The lifting motor of a bench robot stands behind its vertical housing and gets warm. It needs a guard that lets air through. In mm: x from the middle, y back from the housing's rear face, z from the bench.

- Housing: 80 wide.
- Motor with brake: 56.4 square, centred at y 35.5, from z 538.5 to 630.5. For belt tension it shifts 6 forward and 3 back.
- Motor plate: 76.4 wide, from z 630.5 to 638.5, reaching from the housing to its rear edge at y 68.5, with M4 threads at x ±12, z 634.5. The same screws hold a cable bracket outside the guard.
- Top plate: underside at z 659, rear edge at y 70.
- Connector box below: top at z 522, reaching back to y 22.
- The guard comes off with the cables' bracket; 300 a year.

Housing and top plate already close the front and the top, so a plain U of sheet is enough: 1.5 mm 5052-H32, laser cut, bent twice and anodised. This alloy takes the tight bends well.

Outside it is 80 mm wide, flush with the housing. Its back lies against the motor plate at y 68.5, and the motor, drawn fully back, still has 1.8 mm. Gaps of 0.3 mm to the housing and the top plate take up the bending tolerance.

The foot ends at z 525, 13.5 mm below the brake and 3 mm above the connector box, and stays open. Air enters there, behind the box, and leaves through slots of 34 x 3.5 mm, 13 in each side. The motor plate shuts off the top two and part of the third from the motor's air, which leaves it about 2,500 mm² in all. Two holes are all the fixing it needs, because the bracket's screws clamp it to the motor plate.

The model, in build123d:

```python
"""Motor hood. The housing's rear face, y 0 in the brief, lies at y 376 here; x and z are the brief's."""

import math
from itertools import product as combinations
from build123d import *

X, Y, Z = Vector(1, 0, 0), Vector(0, 1, 0), Vector(0, 0, 1)
CUT = Mode.SUBTRACT
STANDING = (Align.CENTER, Align.CENTER, Align.MIN)


def pair(half, middle=0):
    return middle - half, middle + half


def row(count, pitch, middle=0):
    return tuple(middle + (k - (count - 1) / 2) * pitch for k in range(count))


def grid(*axes):
    return list(combinations(*(a if isinstance(a, tuple) else (a,) for a in axes)))


def both_sides(half):
    """A whole outline from its right half."""
    return [*half, *((-u, *rest) for u, *rest in reversed(half))]


CLEARANCE = {3: 3.4, 4: 4.5, 5: 5.5, 6: 6.6, 8: 9}
BED_T = 8
Z_HALF = 40
Z_BACK = 376
Z_BOTTOM = 350
Z_TOP = 665
Z_FOOT_T = 8
Z_TOP_T = 6
Z_HOUSING = (Z_BOTTOM + Z_FOOT_T, Z_TOP - Z_TOP_T)
Z_MOTOR_FACE = 630.5
HOOD_REAR, HOOD_FOOT, HOOD_T, HOOD_VENTS, HOOD_SCREW_X = 446, 525, 1.5, row(13, 8.7, 595), pair(12)


def frame(origin, x_dir, z_dir):
    return Location(Plane(origin, x_dir, z_dir))


def normal(place):
    return Plane(place).z_dir


def facing(points, out):
    return [Location(Plane(p, z_dir=out)) for p in points]


def rod(points, way, d, length, mode=Mode.ADD):
    with Locations(*facing(points, way)):
        Cylinder(d / 2, length, align=STANDING, mode=mode)


def drilled(points, out, d, depth):
    rod(points, -out, d, depth, CUT)


def outline(corners, radius=0):
    """A sketch through corners (u, v) or (u, v, radius)."""
    with BuildSketch() as sketch:
        with BuildLine():
            Polyline(*(c[:2] for c in corners), close=True)
        make_face()
        radii = [c[2] if len(c) > 2 else radius for c in corners]
        for r in sorted(set(radii) - {0}):
            spots = [Vector(*c[:2]) for c, own in zip(corners, radii) if own == r]
            fillet([v for v in sketch.vertices() if any((Vector(v) - s).length < 1e-4 for s in spots)], r)
    return sketch.sketch


def along_z(sketch, span, mode=Mode.ADD):
    extrude(Plane.XY.offset(span[0]) * sketch, span[1] - span[0], dir=Z, mode=mode)


def slots(place, points, length, width, depth):
    with BuildSketch() as sketch:
        with Locations(*points):
            SlotOverall(length, width)
    extrude(place * sketch.sketch, depth, dir=-normal(place), mode=CUT)


def turn_angles(path):
    ways = [Vector(*b) - Vector(*a) for a, b in zip(path, path[1:])]
    return [math.atan2(a.cross(b).Z, a.dot(b)) for a, b in zip(ways, ways[1:])]


def folded(path, t):
    """The section of sheet that lies left of a path, with bends of one thickness inside."""
    ways = [(Vector(*b) - Vector(*a)).normalized() for a, b in zip(path, path[1:])]
    near, far = [], []
    for corner, way, angle in zip(path, [ways[0], *ways], [0, *turn_angles(path), 0]):
        other = Vector(*corner) + (Z.cross(way) - way * math.tan(angle / 2)) * t
        radii = (0, 0) if angle == 0 else (2 * t, t) if angle > 0 else (t, 2 * t)
        near.append((*corner, radii[0]))
        far.append((other.X, other.Y, radii[1]))
    return outline(near + far[::-1])


MOTOR_PLATE_MIDDLE = Z_MOTOR_FACE + BED_T / 2

with BuildPart() as hood:
    along_z(folded(both_sides([(Z_HALF, Z_BACK + 0.3), (Z_HALF, HOOD_REAR)]), HOOD_T), (HOOD_FOOT, Z_HOUSING[1] - 0.3))
    slots(frame((Z_HALF, 407, 0), Y, X), grid(0, HOOD_VENTS), 34, 3.5, 2 * Z_HALF)
    drilled(grid(HOOD_SCREW_X, HOOD_REAR, MOTOR_PLATE_MIDDLE), Y, CLEARANCE[4], HOOD_T)

result = hood.part
```
